Where a drone's leg meets its skid, one piece must join the two tubes at right angles. The skid is a 12 mm tube that runs through and stays for good. The strut is an 18 mm tube whose end stands 9 mm above the skid's axis, with a 3.2 mm cross hole, parallel to the skid, 23 mm above that axis; it must come off for repair. Foam sleeves, 34 mm across, start 18 mm from the strut's centre on each side and should touch the ground first. Each foot takes 112 N in a hard landing, with the strut leaning 22 degrees. Grass and dust are normal. The yearly need is 400.

One joint is permanent and one is not, so they get different fixings. The skid is bonded with epoxy in a 12.1 mm bore. Bosses of 17 mm diameter make that bore 34 mm long, which gives glue area and supports the thin tube, and leaves 1 mm to the foam at each side.

The strut sits 23 mm deep in an 18.1 mm socket, on a floor nearly 3 mm thick above the skid. A slit 1 mm wide and 18 mm long lets one M3 bolt pinch it. The bolt also passes through the strut's cross hole, so the skid cannot twist out of line.

The socket's outside is 22 mm square with 7.5 mm corners. Below, the body is rounded to an 11 mm radius, well inside the foam's 17 mm, so the metal stays off the ground. It is milled from 6061.

CAD program (CadQuery, mm):

```python
"""Skid tee. The skid runs along y through the origin and is bonded in. A bolt across the slit pinches the strut."""

import cadquery as cq

M3_CLEAR = 3.2
LEAD_IN = 0.4
SLIP = 0.05  # a side, round the skid in its bonded bore and round the strut in its slit socket
SOCKET_W, SOCKET_CORNER, SOCKET_SLIT = 22, 7.5, 1
STRUT_D, TUBE_D = 18, 12
SOCKET_D = STRUT_D + 2 * SLIP  # the pinch bolt closes the play
TEE_H, TEE_L, TEE_BOSS, TEE_FLOOR, TEE_BOLT = 32, 34, 17, 9, 23
TEE_SLIT = 2 * (TEE_H - TEE_BOLT)

saddle = (
    cq.Workplane("XZ")
    .moveTo(-SOCKET_W / 2, TEE_FLOOR)
    .lineTo(-SOCKET_W / 2, 0)
    .threePointArc((0, -SOCKET_W / 2), (SOCKET_W / 2, 0))
    .lineTo(SOCKET_W / 2, TEE_FLOOR)
    .close()
    .extrude(SOCKET_W / 2, both=True)
)
boss = cq.Workplane("XZ").circle(TEE_BOSS / 2).extrude(TEE_L / 2, both=True)
socket = (
    cq.Workplane("XY", origin=(0, 0, TEE_FLOOR))
    .rect(SOCKET_W, SOCKET_W)
    .extrude(TEE_H - TEE_FLOOR)
    .edges("|Z")
    .fillet(SOCKET_CORNER)
)

strut = cq.Workplane("XY", origin=(0, 0, TEE_FLOOR)).circle(SOCKET_D / 2).extrude(TEE_H - TEE_FLOOR)
skid = cq.Workplane("XZ").circle(TUBE_D / 2 + SLIP).extrude(TEE_L / 2, both=True)
slit = cq.Workplane("XY", origin=(0, 0, TEE_H - TEE_SLIT)).box(
    2 * SOCKET_W, SOCKET_SLIT, TEE_SLIT, centered=(True, True, False)
)
bolt = cq.Workplane("XZ", origin=(0, 0, TEE_BOLT)).circle(M3_CLEAR / 2).extrude(SOCKET_W / 2, both=True)

tee = saddle.union(boss).union(socket).cut(strut).cut(skid)
tee = tee.faces(">Z").edges(cq.selectors.RadiusNthSelector(-1)).chamfer(LEAD_IN)
tee = tee.faces("<Y or >Y").edges(cq.selectors.RadiusNthSelector(0)).chamfer(LEAD_IN)
tee = tee.cut(slit).cut(bolt)

result = tee
```
